On the robot vacuum's front right corner a small brush turns at up to 350 rpm and sweeps dirt from skirting boards toward the suction mouth. Please design it.

Measure from its axis and the floor. The gearmotor's output is a 5 mm square that ends 8.5 mm up, with an M3 thread in its end; the motor's face is at 14.2 mm. The underside above the brush is a dish, 14.5 mm up at a radius of 22 mm and 10 mm up at 47 mm. From a radius of 54 mm the arms pass below a guard that is 3.2 mm off the floor. The mouth's near corner is 70 mm away, and the robot's edge 30 mm.

The motor gives 0.03 N m, 0.06 at stall. Hair, cables and table legs will get in the way. The owner replaces the brush with a screwdriver. Volume: 200,000 a year, plus spares.

Sweeping past the robot's edge without breaking on table legs asks for arms that bend. Moulded TPE does that in one piece, with no bristles to splay or fall out.

Five arms reach a radius of 69 mm: 39 mm beyond the robot's edge and just short of the mouth. Stalled, a tip pushes with 0.06 N m / 0.069 m = 0.9 N, which is harmless.

Each arm is 1.6 mm thick and tapers from 7.4 mm wide at the hub to about 3 mm. From 36 mm outward a 1 mm slit splits it into two soft prongs. The arms slope down from the hub, so their tips run 0.2 mm above a level floor and pass under the guard.

The hub is 23 mm across. A 5 mm square socket takes the torque, and one M3 screw, its head sunk 2.6 mm, holds the brush on. A ring-shaped hollow keeps the thick hub from sinking.

The part in build123d (millimetres):

```python
"""Side brush."""

from math import acos, sin, tan
from build123d import *

def outline(*corners):
    """A polygon; a third number rounds that corner."""
    points, runs = [Vector(*c[:2]) for c in corners], []
    for k, corner in enumerate(corners):
        here = points[k]
        if len(corner) > 2 and corner[2] > 0:
            a, b = (points[k - 1] - here).normalized(), (points[(k + 1) % len(points)] - here).normalized()
            half, r = acos(a.dot(b)) / 2, corner[2]
            runs.append((here + a * (r / tan(half)), here + (a + b).normalized() * (r / sin(half) - r), here + b * (r / tan(half))))
        else:
            runs.append((here,))
    edges = []
    for run, following in zip(runs, runs[1:] + runs[:1]):
        if len(run) == 3:
            edges.append(Edge.make_three_point_arc(*run))
        if (following[0] - run[-1]).length > 1e-6:
            edges.append(Edge.make_line(run[-1], following[0]))
    return Face(Wire(edges))


def rect(u0, u1, v0, v1, r=0, grow=0):
    (u0, u1), (v0, v1), r = sorted((u0, u1)), sorted((v0, v1)), max(r + grow, 0) if r else 0
    return outline((u0 - grow, v0 - grow, r), (u1 + grow, v0 - grow, r), (u1 + grow, v1 + grow, r), (u0 - grow, v1 + grow, r))


def around(at, width, height, r=0):
    return rect(at[0] - width / 2, at[0] + width / 2, at[1] - height / 2, at[1] + height / 2, r)


def disc(d, at=(0, 0)):
    return Face(Wire.make_circle(d / 2, Plane((at[0], at[1], 0))))


def plane(along, at=0):
    return {"x": Plane.YZ.offset(at), "y": Plane.XZ.offset(-at), "z": Plane.XY.offset(at)}[along]


def prism(sketch, start, end, draft=0, along="z"):
    """The sketch extruded from start to end, narrowing on the way by the draft."""
    way = Vector(*(float(along == axis) for axis in "xyz")) * (end - start)
    face = plane(along, start) * sketch.face()
    solid = Solid.extrude(face, way)
    if draft:
        walls = [f for f in solid.faces() if abs(f.normal_at().dot(way.normalized())) < 0.01]
        solid = solid.draft(walls, Plane(face.center(), z_dir=way), draft)
    return solid


def pad(sketches, start, end, draft=0, along="z", mode=Mode.ADD):
    add([prism(s, start, end, draft, along) for s in (sketches if isinstance(sketches, list) else [sketches])], mode=mode)


def pocket(sketches, start, end, draft=0, along="z"):
    pad(sketches, start, end, draft, along, Mode.SUBTRACT)


def turned(*corners, at=(0, 0), along="z"):
    """A profile of (radius, height) revolved about the axis through at."""
    solid = Solid.revolve(Plane.XZ * outline(*corners), 360, Axis.Z)
    return {"z": Pos(*at, 0), "y": Pos(at[0], 0, at[1]) * Rot(-90, 0, 0), "x": Pos(0, *at) * Rot(0, 90, 0)}[along] * solid


def brush_cone(lift):
    """Profile of the side brush's arms."""
    return [(8, 7.4 + lift), (24, 6.6 + lift), (51, 0.9 + lift), (69, 0.2 + lift)]


arm = outline((8, -4), (32, -2), (69, -1.6), (69, -0.5), (36, -0.5), (36, 0.5), (69, 0.5), (69, 1.6), (32, 2), (8, 4))
with BuildPart() as brush:
    blades = turned(*brush_cone(0), *brush_cone(1.6)[::-1])
    add(turned((3.1, 4.2), (7, 4.2, 3), (11.5, 7.6), (11.5, 13.5), (1.6, 13.5), (1.6, 6.8), (3.1, 6.8)))
    add([(prism(Rot(0, 0, a) * arm, 0, 12) & blades).solid() for a in range(-7, 353, 72)])
    pocket(disc(19) - disc(11), 13.5, 9.5, 2)
    pocket(around((0, 0), 5, 5), 13.5, 8.5)

result = brush.part
```
